We need a rear closing panel for a small steel safe, 50,000 a year. The walls and floor end in one flat plane. Their outline there is 350 x 250 mm, and the sheet edge is at least 1.5 mm wide. The outside corners have a 3 mm radius; the bottom two lie 1.5 mm inside the side faces. The panel lies on those edges. The joint must finish flush with the outside faces, with no lip to pry at. Two M8 wall anchors pass through it, 110 mm either side of the middle and 170 mm above the bottom. They hold the safe, 7.5 kg plus its contents, against the wall. It lives in dry rooms.

A flat plate is enough, since the walls already stand square and nothing else mounts here. It is DC01, 1.5 mm thick like the edges it joins, pierced and blanked in one stroke and powder-coated after welding.

The outline is 348.5 x 248.5 mm, so the plate covers half of each 1.5 mm edge. The 0.75 mm step left all round is the groove for a corner weld, which is then ground flush. A full-size plate would leave no groove, and one that dropped inside would have nothing to lie on. The corner radius is 3 - 0.75 = 2.25 mm, which keeps the step even round the top corners; at the bottom two the weld fills the rest.

Two 9 mm holes take the anchors with clearance.

The part in CadQuery (millimetres):

```python
"""Back."""

import cadquery as cq

WIDTH = 350
HEIGHT = 250
MIDDLE = HEIGHT / 2
SHEET, SHEET_R = 1.5, 1.5
EDGE_R = SHEET + SHEET_R
ANCHOR_D = 9  # clearance for M8 anchor bolts
ANCHOR_X = 110
ANCHOR_Z = 170
BACK_W, BACK_H, BACK_R = WIDTH - SHEET, HEIGHT - SHEET, EDGE_R - SHEET / 2  # it covers half of each edge, and the weld fills the corner

back = (
    cq.Workplane("XY")
    .center(0, MIDDLE)
    .rect(BACK_W, BACK_H)
    .extrude(SHEET)
    .edges("|Z")
    .fillet(BACK_R)
)

anchors = (
    cq.Workplane("XY")
    .pushPoints([(-ANCHOR_X, ANCHOR_Z), (ANCHOR_X, ANCHOR_Z)])
    .circle(ANCHOR_D / 2)
    .extrude(SHEET)
)

result = back.cut(anchors)
```
